- One of a pair that hold a 1.6 kg teach pendant on a console, on a slope of 42°. 400 a year.
- Datum: the pendant's lower edge, measured up the slope, and the centreline of one stud.
- The pendant is 44 mm thick. A stud on its back, 10 mm across and 4 mm long, is centred 190 mm up.
- The hook is fixed for good to a sloping steel strip, whose near edge runs 7 mm beside the stud's centreline. The strip is flat from −36 to 215 mm.
- The pendant must not slide down, or jump out when its stop button is slapped, yet lift out by hand without tools.

The pendant needs a floor, a toe and a lip, and one 2 mm DC01 strip with two bends gives all three. The lip leaves 45 mm of height for the 44 mm pendant, and with 20 mm of reach inside it holds the lower edge down when the stop button is hit.

A slot 11 mm wide at 190 mm takes the stud and locates the pendant. To free it, the user raises the top edge by a little over atan(4 / 190) = 1.2°, then draws the pendant up the slope.

The hook is 36 mm wide, centred on the stud. It therefore laps the support strip by 11 mm, enough for stitch welds, while the stud's end passes 2 mm clear of the strip's edge. The floor is 215 mm long and ends just short of the strip's upper bend.

The part in OpenSCAD (millimetres):

```openscad
/* Cradle hook. y runs up the slope from the toe's outer face, which lies 2 mm below the pendant's lower edge; x = 0 is the stud's centreline, and z = 0 lies on the support strip. */

$fn = 96;
eps = 0.01;

SHEET = 2;
BEND = 2;
CRADLE_W = 36;
HOOK_LENGTH = 215;
HOOK_LIP = 22;
PENDANT = [320, 262, 44];
PENDANT_STUD = [10, 4];  // two studs on its back stand in the hooks
PENDANT_STUD_Y = 190;

high = PENDANT[2] + 2 * SHEET + 1;


// A slot between the centres a and b.
module slot(a, b, width) {
    hull()
        for (p = [a, b])
            translate(p) circle(d = width);
}

// The area within the hook, inset from its outer faces, with both corners at the toe rounded.
module bay(inset, r, end) {
    hull() {
        for (z = [inset + r, high - inset - r])
            translate([inset + r, z]) circle(r);
        translate([end - 1, inset]) square([1, high - 2 * inset]);
    }
}

// The section of the bent sheet, drawn in (y, z).
module folded() {
    difference() {
        bay(0, BEND + SHEET, HOOK_LENGTH);
        bay(SHEET, BEND, HOOK_LENGTH + 1);
        translate([HOOK_LIP, SHEET]) square([HOOK_LENGTH, high]);
    }
}

module cradle_hook() {
    difference() {
        rotate([90, 0, 90])
            linear_extrude(CRADLE_W, center = true)
                folded();
        translate([0, 0, -eps])
            linear_extrude(SHEET + 2 * eps)
                slot([0, SHEET + PENDANT_STUD_Y], [0, SHEET + PENDANT_STUD_Y + 2], PENDANT_STUD[0] + 1);
    }
}

cradle_hook();
```
